This beam alone carries a cargo basket behind a car: it plugs into a hitch receiver whose square opening may be as small as 50.8 mm, and a 15.9 mm pin crosses it horizontally, 60 mm inside the receiver's mouth. Behind the mouth, a flat bar is clamped to each vertical side from 108 to 600 mm by four M10 bolts at 154.5, 287.5, 420.5 and 553.5 mm, all 12.7 mm above the receiver's centre line. Cargo of 2,225 N and about 105 N of basket act 354 mm behind the mouth and triple on bad roads; 20,000 are needed a year, for use in rain and road salt, by a maker who buys sections in inch sizes only.

Bending at the mouth decides the section: 2,330 N × 0.354 m, plus the beam's own weight, is about 830 N m. Square tube of 50.8 mm with a 3 mm wall has about 7.85 cm³ there, which gives 106 MPa, or 318 MPa tripled, so I use S355 with its 355 MPa yield.

The tube is sawn to 700 mm. That puts 100 mm in the receiver, 40 mm of it beyond the pin, and ends the beam level with the bars. Powder coat would make stock tube 50.96 mm wide, too big to enter, so the underside and left side are ground by 0.2 mm over the first 120 mm. Coated, the shank measures 50.76 mm.

All cross holes are drilled through both walls in one jig. The pin's is 16.67 mm, or 16.5 mm coated. The 11 mm bolt holes end 2 mm below the start of the corner radius, so they stay on the flat wall. Both ends are open and let water out.

The part in CadQuery (millimetres):

```python
"""Main beam.

The origin is on the centre line, 354 mm behind the receiver's mouth.
+Y points backward, away from the car, and +Z up; -X is left as seen from the shank's tip.
"""

import cadquery as cq

BASKET_W = 492
BEAM = 50.8
SHANK, SHANK_L = 50.6, 120
BEAM_WALL, BEAM_R, BEAM_L = 3, 5, 700
PIN_SETBACK = 40  # from the beam's tip
PIN_HOLE = 16.67  # 21/32 inch, the standard hole for a 5/8 inch hitch pin
BAR_H = 25.4
M10_COUNT, M10_PITCH = 4, 133  # symmetric, so that the same basket half, turned round, fits either side
M10_HOLE = 11
BEAM_REAR = BASKET_W / 2
BEAM_TIP = BEAM_REAR - BEAM_L
PIN_Y = BEAM_TIP + PIN_SETBACK
FLOOR_Z = BEAM - BAR_H / 2  # the bar's top is level with the beam's
M10_Y = [(i - (M10_COUNT - 1) / 2) * M10_PITCH for i in range(M10_COUNT)]


def rounded_bar(size, r):
    return (
        cq.Workplane("XZ", origin=(0, BEAM_REAR, 0))
        .rect(size, size)
        .extrude(BEAM_L)
        .edges("|Y")
        .fillet(r)
    )


beam = rounded_bar(BEAM, BEAM_R).cut(
    rounded_bar(BEAM - 2 * BEAM_WALL, BEAM_R - BEAM_WALL)
)

# the shank is relieved on its -X and -Z sides
tip = cq.Workplane("XZ", origin=(0, BEAM_TIP, 0))
shank_offset = (BEAM - SHANK) / 2
relief = (
    tip.rect(BEAM, BEAM)
    .extrude(-SHANK_L)
    .cut(tip.center(shank_offset, shank_offset).rect(SHANK, SHANK).extrude(-SHANK_L))
)

holes = (
    cq.Workplane("YZ")
    .pushPoints([(PIN_Y, 0)])
    .circle(PIN_HOLE / 2)
    .extrude(BEAM, both=True)
)
m10_holes = (
    cq.Workplane("YZ")
    .pushPoints([(y, FLOOR_Z - BEAM / 2) for y in M10_Y])
    .circle(M10_HOLE / 2)
    .extrude(BEAM, both=True)
)

result = beam.cut(relief).cut(holes).cut(m10_holes)
```
